A small vacuum tank on a lifting attachment is a length of 80 × 100 mm tube with 6 mm outside corners, lying level with its middle 60 mm above a steel floor. This part closes one end, carries the connections and holds that end to the floor. From the tube's middle line and the floor, three 16 mm weld sockets sit at x −26, z 30, at x 26, z 30 and at x 26, z 66. A valve 26 mm square and a switch 25 mm over its corners screw into the lower two and stick out, leaving a way down between them from x −13 to 13. The floor's M6 thread is at x 0, 43 mm out from the tube's end. Vacuum reaches 85 kPa, and the pair of tanks with fittings weighs about 6 kg on four feet. Output is 120 pieces a year.

Closing the tube and standing on the floor can be one piece: a 3 mm S235 blank, laser-cut and bent once. The upper part repeats the tube's 80 × 100 mm outline with its 6 mm corners, so the weld runs round an even edge. At 85 kPa the 74 mm wide unsupported field sees about 21 MPa.

Below it a tongue 36 mm wide runs down to the floor and turns outward with a 3 mm inside radius. It is centred, so its 6.6 mm hole, 43 mm out, lies in the free way between valve and switch, where a key comes straight down on the screw. The foot ends 9 mm beyond the hole. It passes under the valve, whose body starts 17 mm above the floor.

The three ports are plain 8 mm holes. The sockets welded over them bring the threads, which 3 mm sheet could not hold.

The part in OpenSCAD (millimetres):

```openscad
// Tank port end.

$fn = 96;
eps = 0.01;

CLEAR_6 = 6.6;
TUBE_R = 6;
TANK = [80, 100];
TANK_Z = 60;
TANK_END_T = 3;
TANK_BEND = 3;
TANK_FOOT_W = 36;
TANK_FEET = [19, 43];
TANK_TOE = 9;
TANK_PORTS = [
    [-26, 30],  // valve
    [26, 30],   // switch
    [26, 66],   // check
];
PORT_D = 8;

foot = TANK_FEET[1];

// Holes square to the XY plane, through the sheet on either side of it.
module drill(diameter, places) {
    for (place = places)
        translate(place)
            cylinder(d = diameter, h = 2 * (TANK_END_T + eps), center = true);
}

// A quadrant, larger than the section, with its corner at the origin rounded.
module bend(radius) {
    translate([radius, radius])
        offset(r = radius)
            square([foot + TANK_TOE, TANK_Z]);
}

module section() {
    intersection() {
        square([foot + TANK_TOE, TANK_Z]);
        difference() {
            bend(TANK_BEND + TANK_END_T);
            translate([TANK_END_T, TANK_END_T])
                bend(TANK_BEND);
        }
    }
}

module plate() {
    translate([0, TANK_Z])
        offset(r = TUBE_R)
            square([TANK[0] - 2 * TUBE_R, TANK[1] - 2 * TUBE_R], center = true);
}

difference() {
    union() {
        rotate([90, 0, 90])
            linear_extrude(height = TANK_FOOT_W, center = true)
                section();
        translate([0, TANK_END_T, 0])
            rotate([90, 0, 0])
                linear_extrude(height = TANK_END_T)
                    plate();
    }
    drill(CLEAR_6, [[0, foot]]);
    rotate([90, 0, 0])
        drill(PORT_D, TANK_PORTS);
}
```
